- Upper seat of a pipe clamp: two jaws press the pipe up into it, and it must centre the pipe without marking it.
- Datum: midway between the jaw pivots; z up.
- Pipe: 60 mm, axis at x = 0, z = -69, running straight through.
- The rest hangs between two steel cheeks 74 mm apart, 8 mm thick, with 6.6 mm holes at x = ±20, z = -3.
- Above it a moving screw head comes down to z = 13.
- The jaws stay outside x = ±45 at the rest's height.
- Load: 1.75 kN upward, once per cycle.
- Sixty a year; replaceable on site.

The rest must find the pipe's centre even if the diameter varies, so it is a V and not a half-round. Each flank slopes 30 degrees, and a 60 mm pipe touches 15 mm either side of the middle. A 12 mm radius rounds the root and stays clear of the pipe.

It is one acetal block, milled to section and 74 mm long, so it fills the gap between the cheeks. Each flank then carries 1,750 / (2 × cos 30°) = 1.0 kN over 74 mm, only 14 N/mm, which spares the pipe.

Four M6 screws enter the ends, in threads 14 mm deep cut straight into the plastic. Each carries 440 N sideways over 12 mm of engagement, about 6 MPa, so inserts are not needed.

The block is 60 mm wide and ends at z = 6, which leaves 7 mm under the moving screw head.

CAD program (CadQuery, mm):

```python
"""Pipe rest."""

from math import cos, radians, tan
import cadquery as cq

SPAN = 74
PIPE_D = 60
PIPE_Z = -69
REST_SCREWS = [(-20, -3), (20, -3)]
COARSE = {3: 0.5, 4: 0.7, 5: 0.8, 6: 1, 8: 1.25, 10: 1.5, 12: 1.75, 16: 2}


def mirrored(half):
    """A whole outline from its right half."""
    return [*half, *((-u, v) for u, v in reversed(half))]


def tap_drill(size):
    return round(size - COARSE[size] + 0.01, 1)


def tapped(body, size, plane, points, depth):
    """Blind threads, drilled three pitches deeper."""
    return (
        body.copyWorkplane(cq.Workplane(plane))
        .pushPoints(points)
        .hole(size, depth)
        .pushPoints(points)
        .hole(tap_drill(size), depth + 3 * COARSE[size])
    )


apex = PIPE_Z + PIPE_D / 2 / cos(radians(30))
toe = apex - 26 * tan(radians(30))
part = (
    cq.Workplane("XZ")
    .polyline([(0, apex), *mirrored([(26, toe), (30, toe), (30, 6)])])
    .close()
    .extrude(SPAN / 2, both=True)
)
part = part.edges("|Y").filter(lambda e: abs(e.Center().x) > 1).fillet(2)
part = part.edges(cq.selectors.NearestToPointSelector((0, 0, apex))).fillet(12)

for side in (-1, 1):
    end = cq.Plane(origin=(0, side * SPAN / 2, 0), xDir=(-side, 0, 0), normal=(0, side, 0))
    part = tapped(part, 6, end, REST_SCREWS, 14)

result = part
```
